The rear axle of a pallet robot rocks by 1 degree each way about one lengthwise pin. The pin belongs to the rocker and turns with it.

Measured from the pin's middle, the rocker's two steel webs, each 9.53 mm thick, stand at 88 to 97.5 mm on either side. They are to be joined to the pin for good, so that both share the thrust of the wheels. Beyond them sits a spherical plain bearing at each end, with a 30 mm bore and an inner ring from 110 to 132 mm. A 1 mm shim ring, 30 mm in bore, goes inside each bearing. The frame's walls are 135 mm from the middle.

Each bearing carries up to 8 kN at peak. The pin must let the bearings be pressed on from its ends. We build 40 robots a year.

Welding the pin through both webs makes them share the thrust, so it must be a weldable steel. S355 bright bar of 34.925 mm needs no turning between the journals, and it fits the webs' holes as bought.

Only the ends are turned, to 30.02 mm. That gives the bearing rings a light press fit. Each journal starts 109 mm from the middle, so the shoulder backs the 1 mm shim and the ring behind it. The pin is 264 long and stays 3 mm clear of each wall.

The bearing's load acts 121 mm from the middle. At the shoulder that is 8000 x 12 = 96 N m, or 36 MPa in the 30 mm section. At the web's face it is 188 N m, or 45 MPa in the full bar. Both are low for S355.

Small chamfers lead the rings on. The journals stay free of paint.

CAD program (build123d, mm):

```python
"""Pivot pin."""

from functools import cache
from build123d import *

ON_SHAFT = 0.02
SHIM = 1  # as drawn; each is chosen at assembly
LEAD_IN = 0.5
BAY = 135
PIVOT = (30, 47, 22)
PIVOT_BAR = 34.925
PIVOT_END = BAY - 3


def stepped(start, outside, inside=(), edge=LEAD_IN):
    """Half section of a turned piece from z = start. A step is (diameter, z where it ends), and a taper adds its last diameter. Square outer corners are chamfered."""
    def side(steps):
        ends = [start, *[step[1] for step in steps]]
        points = [p for (d, z, *taper), before in zip(steps, ends) for p in (Vector(d / 2, before), Vector((taper or [d])[0] / 2, z))]
        return [p for k, p in enumerate(points) if not k or p != points[k - 1]]

    corners, points = side(outside) + side(inside or [(0, outside[-1][1])])[::-1], []
    for a, b, c in zip(corners[-1:] + corners, corners, corners[1:] + corners[:1]):
        size = min(edge, 0.4 * (a - b).length, 0.4 * (c - b).length)
        sharp = b.X == 0 or size < 0.19 or (b - a).cross(c - b).Z <= 0 or abs((b - a).dot(c - b)) > 1e-6
        points += [b] if sharp else [b + (a - b).normalized() * size, b + (c - b).normalized() * size]
    with BuildSketch(Plane.XZ) as half:
        Polygon(*points, align=None)
    return half.sketch


PIVOT_SEAT = PIVOT_END - PIVOT[2]


@cache
def make_pivot_pin():
    """It is welded through both webs, so that they share the wheels' thrust."""
    journal, shoulder = PIVOT[0] + ON_SHAFT, PIVOT_SEAT - SHIM
    with BuildPart() as part:
        revolve(stepped(-PIVOT_END, [(journal, -shoulder), (PIVOT_BAR, shoulder), (journal, PIVOT_END)]), Axis.Z)
    return part.part


result = make_pivot_pin()
```
